Six menu keys beside a remote control's screen press six switches on a circuit board. The switches lie in a straight row at 9.5 mm pitch. With the board's face as datum, the case's front wall runs from 9.8 to 12 mm, its outer 1 mm being a flush window pane, and both have 5.5 mm holes over the switches. A switch closes once its key has gone down about 1.35 mm, and the key must spring back by itself. A fingertip should still feel the key above the pane at that point. The keys must not drop out or turn up missing at assembly, where 200,000 sets a year are fitted.

Six loose buttons with springs would be many small pieces to lose, so I press all six keys in silicone on one mat, 10.2 x 58.5 mm and 1 mm thick, which lies on the board.

Each key stands on a flared skirt about 0.45 mm thick. The skirt buckles under the finger and lifts the key again, so it is the spring. Its foot is 9.2 mm across, which just fits the 9.5 mm pitch. Under each key a hollow 2.25 mm high leaves room for the switch. A flat underside would shut the air into these hollows: a key pressed down 1.35 mm has to drive out about half of its 100 mm³, and suction could then keep it from springing back. So a groove 2 mm wide and 0.3 mm deep runs along the underside, through all six hollows and open at both ends of the mat.

The upper part is 5 mm across, with 0.25 mm all round in the holes. Below it a 6.4 mm shoulder stops 0.1 mm under the case wall and keeps the key in. The keys stand 1.5 mm above the pane, so at 1.35 mm they are still just proud when the switch closes.

CAD program (CadQuery, mm):

```python
"""Menu keys."""

import cadquery as cq

CASE_FACE_WALL = 2.2
MENU_KEYS = [(-55.5, 11 + 9.5 * k) for k in range(6)]
MENU_KEY_PROUD = 1.5  # over the glass, so that a pressed key does not sink into its hole
REMOTE_BOARD_Z = -12


def keys(mat, places, width, proud):
    """Silicone keys on a mat that lies on the board; each stands on a thin flared skirt over its switch."""
    shoulder = -CASE_FACE_WALL - 0.1 - REMOTE_BOARD_Z

    def tiers(*levels):
        profile = [(0, levels[0][0])] + [((width + grow) / 2, z) for z, grow in levels] + [(0, levels[-1][0])]
        body = cq.Workplane("XZ").polyline(profile).close().revolve(360, (0, 0), (0, 1)).val()
        return cq.Workplane("XY").pushPoints(places).eachpoint(lambda loc: body.moved(loc))

    return (
        mat
        .union(tiers((1, 4.2), (2.7, 1.6), (shoulder, 1.4), (shoulder, 0), (proud - REMOTE_BOARD_Z, -0.15)))
        .cut(tiers((0, 3.2), (1, 3.1), (2.25, 1.15)))
    )


middle = (MENU_KEYS[0][0], (MENU_KEYS[0][1] + MENU_KEYS[-1][1]) / 2)

mat = cq.Workplane("XY").moveTo(*middle).rect(10.2, 58.5).extrude(1).edges("|Z").fillet(1.5)
mat = keys(mat, MENU_KEYS, 5, MENU_KEY_PROUD)
# a groove under the mat, open at both ends, lets the hollows breathe
mat = mat.cut(cq.Workplane("XY").moveTo(*middle).rect(2, 60).extrude(0.3))

result = mat
```
